- Closes the top of a gripper around its two moving jaws, to keep chips out and grease in. It carries no working load.
- Seat: a round recess 63.8 mm across and 1 mm deep. Nothing may stand above the recess's rim.
- Jaws: 15.92 mm wide, on one line through the centre. Their inner ends are 15.5 mm from the centre when closed and move 10 mm outward from there. Under the cover, a step on each jaw reaches 4.7 mm further in, 0.5 mm below the seat.
- Moving parts below come within 0.3 mm of the seat near the centre.
- Two M6 countersunk screws, heads 11 mm across and 3 mm high, at radius 24.75, −45° and 135° from the jaw line. The seat has 90° countersinks 12.8 mm wide there.
- Dry indoor air; 3,000 a year.

The recess sets the thickness: 1 mm sheet lies flush with the rim. Stainless 304 needs no coating that handling could wear off. At 3,000 a year press tools pay, so the disc is dimpled and pierced in the strip, then blanked, tumbled and polished. Blanking comes after dimpling because only 0.75 mm of flat is left outside each dimple, and dimpling would pull a finished rim out of shape.

It is 63 mm across, which drops easily into the seat. Two notches, 16.8 mm wide, start 14.8 mm from the centre. That leaves about 0.4 mm beside each jaw and 0.7 mm in front of it when closed: small gaps, but no rubbing.

With the jaws open, the cover doesn't keep chips out. The gap in front of each jaw grows to 10.7 mm; the jaw's step lies under 4.7 mm of that, and the other 6 mm is open to the moving parts. No fixed cover can close that gap, because the jaw fills it when closed. So the jaw's designer is asked for a guard strip on each jaw: 0.5 mm stainless sheet, 18 mm wide, screwed to the jaw's inner end and reaching 12 mm inward, 0.3 mm above the cover. With the jaws open, it overlaps the cover by 1.3 mm in front and 0.6 mm at each side; with them closed, the two strips stay 7 mm apart. They go on after the cover and come off before it. The cover needs no change for them, since its top and its screws lie flush. Until the jaws carry these strips, the gripper isn't fit for places where chips fall on it while it is open.

A 3 mm screw head can't sink into 1 mm of sheet. So the metal is pressed down into two 90° dimples, 2.2 mm deep, with 7.4 mm holes. They nest in the seat's countersinks, which also locate the disc and keep its notches in line with the jaws. The middle stays flat, clear of the parts moving below.

The model, in CadQuery:

```python
"""Cover."""

from math import cos, radians, sin, sqrt
import cadquery as cq

SLOT_W = 16
JAW_INNER = 15.5
COVER_D = 63
COVER_GAP, COVER_END_GAP = 0.4, 0.7         # beside a jaw, and in front of it when closed
COVER_T, COVER_CORNER = 1, 0.5
DIMPLE_DEPTH, SCREW_HOLE = 2.2, 7.4         # two dimples sink the screws flush, and nest in the body
SCREW_ANGLES, SCREW_PCD = (-45, 135), 49.5
SCREW_D, SCREW_HEAD, SCREW_HEAD_H = 6, 11, 3    # DIN 965 M6
SCREW_RIM = SCREW_HEAD_H - (SCREW_HEAD - SCREW_D) / 2
DIMPLE_D = SCREW_HEAD + 2 * SCREW_RIM
SINK_D = DIMPLE_D + 2 * COVER_T * (sqrt(2) - 1)
NOTCH_X, NOTCH_W = JAW_INNER - COVER_END_GAP, SLOT_W + 2 * COVER_GAP


def polar(r, angle):
    return (r * cos(radians(angle)), r * sin(radians(angle)))


def dimple(mouth_d):
    """The 90 degree cone of one of the cover's dimples, down from z = 0."""
    return (
        cq.Workplane("XZ")
        .polyline([(0, 0), (0, -DIMPLE_DEPTH), (mouth_d / 2 - DIMPLE_DEPTH, -DIMPLE_DEPTH), (mouth_d / 2, 0)])
        .close()
        .revolve(360, (0, 0), (0, 1))
    )


screws = [polar(SCREW_PCD / 2, a) for a in SCREW_ANGLES]
underside = dimple(SINK_D)
notch_centre = NOTCH_X + COVER_D / 2
notches = (
    cq.Workplane("XY")
    .pushPoints([(notch_centre, 0), (-notch_centre, 0)])
    .rect(COVER_D, NOTCH_W)
    .extrude(COVER_T)
    .edges("|Z")
    .fillet(COVER_CORNER)
)

cover = cq.Workplane("XY").circle(COVER_D / 2).extrude(COVER_T).cut(notches)
for x, y in screws:
    cover = cover.union(underside.translate((x, y, 0)))
cover = (
    cover.faces(">Z")
    .workplane(origin=(0, 0, COVER_T))
    .pushPoints(screws)
    .cskHole(SCREW_HOLE, DIMPLE_D, 90)
)

result = cover
```
